Front and rear of a weatherproof aluminium equipment box are closed by this wall, twenty a year, welded into a bent hood of 3 mm sheet. The hood is 520 mm wide outside; from the box's floor its sides rise 215.5 mm, then lean in at 45° to a roof 40 mm higher, and the wall must lean in likewise to meet the roof's edge. A removable louvre panel, 372 × 174 mm, covers the wall's opening, centred 108.5 mm above the floor, with M5 screws at -175, 0 and 175 across and 75 mm above and below its centre; a pan of 338 × 126 mm is welded on the panel's back and passes through the opening with its weld bead, and rain runs down the outside.

The wall has to weld cleanly to the hood, so it is the same 3.04 mm 5052-H32, which also bends without cracking. It is laser cut, bent once by 45° and coated with the welded box.

Its width is 514 mm, which fits between the hood's sides. The leaning part narrows to 431 mm at the roof, following the hood's own slant, so all four edges of the roof look alike and the corners close with a short weld.

The opening is 344 × 132 mm: 3 mm more than the pan on every side, room for the bead. The louvre panel laps it by 14 mm at the ends and 21 mm above and below. The six M5 nuts are clinched in, because the inner side can't be reached once the panel is on. About 6 mm of sheet remains between their holes and the opening.

The model, in build123d:

```python
"""Box end. The box's floor is at z = FLOOR_Z, 406.53 above the origin."""

import math
from functools import cache
from build123d import *

GAUGE_11 = 3.04
PLATE_10 = 9.53
CLINCH = {4: (5.4, 7.9, 2), 5: (6.4, 8.7, 2), 6: (8.7, 11, 4), 8: (10.5, 12.7, 5.5)}  # self-clinching nuts: hole, body, height
BASE_Z = 397
BOX_X = 260
SHOULDER_Z = 622
BOX_TOP = 662
FLOOR_Z = BASE_Z + PLATE_10
BOX_CHAMFER = BOX_TOP - SHOULDER_Z
LOUVRE_Z = 515
LOUVRE_SCREWS = [(x, z) for x in (-175, 0, 175) for z in (-75, 75)]
PLENUM = (338, 126, 22)
PLENUM_BEAD = 3  # the box end's opening passes the pan with its weld
LOW = (Align.CENTER, Align.CENTER, Align.MIN)


def outline(points, plane=Plane.XY):
    """A face through corner points; a third number rounds that corner."""
    with BuildSketch() as face:
        Polygon(*[p[:2] for p in points], align=None)
        for p in points:
            if len(p) > 2:
                fillet(face.vertices().sort_by_distance((p[0], p[1], 0))[0], p[2])
    flat = face.face()
    return plane * (flat if flat.normal_at().Z > 0 else -flat)


def slab(points, low, high, plane=Plane.XY, mode=Mode.ADD):
    extrude(outline(points, plane.offset(low)), amount=high - low, dir=plane.z_dir, mode=mode)


def rod(d, low, high, at=((0, 0),), plane=Plane.XY, mode=Mode.ADD):
    with Locations(*[plane.location * Pos(x, y, low) for x, y in at]):
        Cylinder(d / 2, high - low, align=LOW, mode=mode)


def bore(d, low, high, at=((0, 0),), plane=Plane.XY):
    rod(d, low, high, at, plane, Mode.SUBTRACT)


def fold(path, t, spans, plane, radius=None):
    """Bent sheet. path: corners of one face, the metal on its right; spans: each corner's extent along the plane's normal."""
    radius, spans = radius or t, spans if isinstance(spans, list) else [spans] * len(path)
    points = [Vector(*p) for p in path]
    ways = [(b - a).normalized() for a, b in zip(points, points[1:])]
    right = [Vector(w.Y, -w.X) for w in ways]
    lifted = lambda p, z: plane.from_local_coords((p.X, p.Y, z))
    setback, pieces = [0] * len(path), []
    for k in range(1, len(path) - 1):
        turn = math.atan2(ways[k - 1].cross(ways[k]).Z, ways[k - 1].dot(ways[k]))
        face_r = radius if turn > 0 else radius + t
        setback[k] = face_r * math.tan(abs(turn) / 2)
        start = points[k] - ways[k - 1] * setback[k]
        centre = start - right[k - 1] * math.copysign(face_r, turn)
        end = Face(Wire.make_polygon([lifted(p, z) for p, z in ((start, spans[k][0]), (start, spans[k][1]), (start + right[k - 1] * t, spans[k][1]), (start + right[k - 1] * t, spans[k][0]))]))
        pieces.append(Solid.revolve(end, abs(math.degrees(turn)), Axis(lifted(centre, 0), plane.z_dir * math.copysign(1, turn))))
    for k, way in enumerate(ways):
        a, b = points[k] + way * setback[k], points[k + 1] - way * setback[k + 1]
        leg = Face(Wire.make_polygon([lifted(a, spans[k][0]), lifted(a, spans[k][1]), lifted(b, spans[k + 1][1]), lifted(b, spans[k + 1][0])]))
        pieces.append(Solid.extrude(leg, lifted(right[k] * t, 0) - plane.origin))
    add(pieces)


@cache
def make_box_end():  # its outer face is y = 0
    x = BOX_X - GAUGE_11
    wide, high = (size / 2 + PLENUM_BEAD for size in PLENUM[:2])
    with BuildPart() as end:
        fold([(0, FLOOR_Z), (0, SHOULDER_Z - 8)], GAUGE_11, (-x, x), Plane.YZ)
        fold([(0, SHOULDER_Z - 8), (0, SHOULDER_Z), (BOX_CHAMFER, BOX_TOP)], GAUGE_11, [(-w, w) for w in (x, x - 3.1, x - BOX_CHAMFER - 1.3)], Plane.YZ)
        slab([(x, LOUVRE_Z + z, 5) for x, z in ((-wide, -high), (wide, -high), (wide, high), (-wide, high))], -GAUGE_11, 0, Plane.XZ, Mode.SUBTRACT)
        bore(CLINCH[5][0], -GAUGE_11, 0, [(x, LOUVRE_Z + z) for x, z in LOUVRE_SCREWS], Plane.XZ)
    return end.part


result = make_box_end()
```
